This part carries the pull of a conductor, 120 kN at failure, out of a glass insulator head and into the socket of the next unit. Taking its buried end face as zero, that end sits on a 22 mm soft pad in a bore 33.6 mm clear, mortar (at least 2 mm thick, and far weaker in bond than in crushing) fills the bore up to 54.5 mm, and the bearing face of its ball has its pole at 101.5 mm. The finished ball follows IEC 60120 size 16: 31.8 to 33.3 mm across, 12.1 to 13.4 high, bearing radius 23, crown radius 50, shank 15.8 to 17; we make 500,000 a year for outdoor lines and can't machine them.

With the shank held to 17 mm, the steel has to be strong. At 16.3 mm it sees 120,000 / 209 mm² = 575 MPa, so I use 42CrMo4, quenched and tempered to roughly 1,000 MPa.

The mortar can't hold a straight stem by bond, so the buried end is a cone, 29 mm across and 22 long, that wedges itself tight. It leaves 2.3 mm of mortar in the bore. Its projected ring is 452 mm², or 266 MPa without friction. Only mortar that is confined all round can bear that, and a pull test must prove it.

Drop forging gives both heads without chips. The pin lies aslant in the dies so that both ends have draft, and the dimple in the crown is only 0.7 mm deep with a 7° flank so that it releases.

The ball is 32.5 mm across and 12.9 high to the pole of its full crown, which leaves room for 85 µm of zinc. At the dimple's rim it is only 12.16 high with the zinc on, close to the 12.1 limit, so forgings must be gauged there.

CAD program (OpenSCAD, mm):

```openscad
// Ball pin.

$fn = 96;

SPACING = 146;
SEAT_R = 23;
SEAT_Z = 8;
ROOM_H = 22.5;
FLOOR_Z = SEAT_Z + ROOM_H;
WEB = 5;
BELL_Z = FLOOR_Z + WEB;
PAD_T = 2;
HEAD_WALL = 12;
CEMENT_BED = 3;
HEAD_Z = BELL_Z + CEMENT_BED;
BORE_Z = HEAD_Z + HEAD_WALL;
SHANK_D = 16.3;
BALL_H = 12.9;
CROWN_R = 50;
BALL_EDGE = 3;
BALL_BLEND = 3.3;
DIMPLE_D = 19;
DIMPLE_DEPTH = 0.7;
DIMPLE_SLOPE = 7;  // a shallow flank leaves the forging die
CONE_D = 29;
CONE_H = 22;
CONE_LAND = 3;
CONE_EDGE = 2;
LAND_BLEND = 4;
SHANK_BLEND = 10;
PIN_Z = BORE_Z + PAD_T;
BALL_Z = SEAT_Z + SPACING - PIN_Z;
PIN_L = BALL_Z + BALL_H;
ARC_STEPS = 16;

// Points (r, z) on an arc; skip leaves out that many at either end.
function arc(centre, radius, from, to, skip = 0) =
    [for (i = [skip : ARC_STEPS - skip])
        let (a = from + (to - from) * i / ARC_STEPS)
        centre + radius * [cos(a), sin(a)]];

// stem
cone_angle = atan((CONE_D - SHANK_D) / 2 / (CONE_H - CONE_LAND));
stem = concat(
    [[0, 0]],
    arc([CONE_D / 2 - CONE_EDGE, CONE_EDGE], CONE_EDGE, -90, 0),
    arc([CONE_D / 2 - LAND_BLEND, CONE_LAND - LAND_BLEND * tan(cone_angle / 2)],
        LAND_BLEND, 0, cone_angle),
    arc([SHANK_D / 2 + SHANK_BLEND, CONE_H + SHANK_BLEND * tan(cone_angle / 2)],
        SHANK_BLEND, 180 + cone_angle, 180)
);

// ball: a spherical seat under a flatter crown
seat_c = [0, BALL_Z + SEAT_R];
crown_c = [0, PIN_L - CROWN_R];

// centre of the blend between shank and seat
blend_r = SHANK_D / 2 + BALL_BLEND;
blend_c = [blend_r, seat_c[1] - sqrt(pow(SEAT_R + BALL_BLEND, 2) - pow(blend_r, 2))];
blend_angle = atan2(seat_c[1] - blend_c[1], -blend_r);

// centre of the rounded edge between seat and crown
rise = seat_c[1] - crown_c[1];
edge_h = (pow(CROWN_R - BALL_EDGE, 2) - pow(SEAT_R - BALL_EDGE, 2) + pow(rise, 2)) / (2 * rise);
edge_r = sqrt(pow(CROWN_R - BALL_EDGE, 2) - pow(edge_h, 2));
edge_c = [edge_r, crown_c[1] + edge_h];
seat_angle = atan2(edge_c[1] - seat_c[1], edge_r);
crown_angle = atan2(edge_h, edge_r);

ball = concat(
    arc(blend_c, BALL_BLEND, 180, blend_angle),
    arc(seat_c, SEAT_R, blend_angle - 180, seat_angle, skip = 1),
    arc(edge_c, BALL_EDGE, seat_angle, crown_angle),
    arc(crown_c, CROWN_R, crown_angle, acos(DIMPLE_D / 2 / CROWN_R), skip = 1)
);

// dimple
dimple_floor = PIN_L - CROWN_R + sqrt(pow(CROWN_R, 2) - pow(DIMPLE_D / 2, 2)) - DIMPLE_DEPTH;
flank = DIMPLE_DEPTH / tan(DIMPLE_SLOPE);
dimple = [
    [DIMPLE_D / 2, dimple_floor + DIMPLE_DEPTH],
    [DIMPLE_D / 2 - flank, dimple_floor],
    [0, dimple_floor]
];

module pin() {
    rotate_extrude()
        polygon(concat(stem, ball, dimple));
}

pin();
```
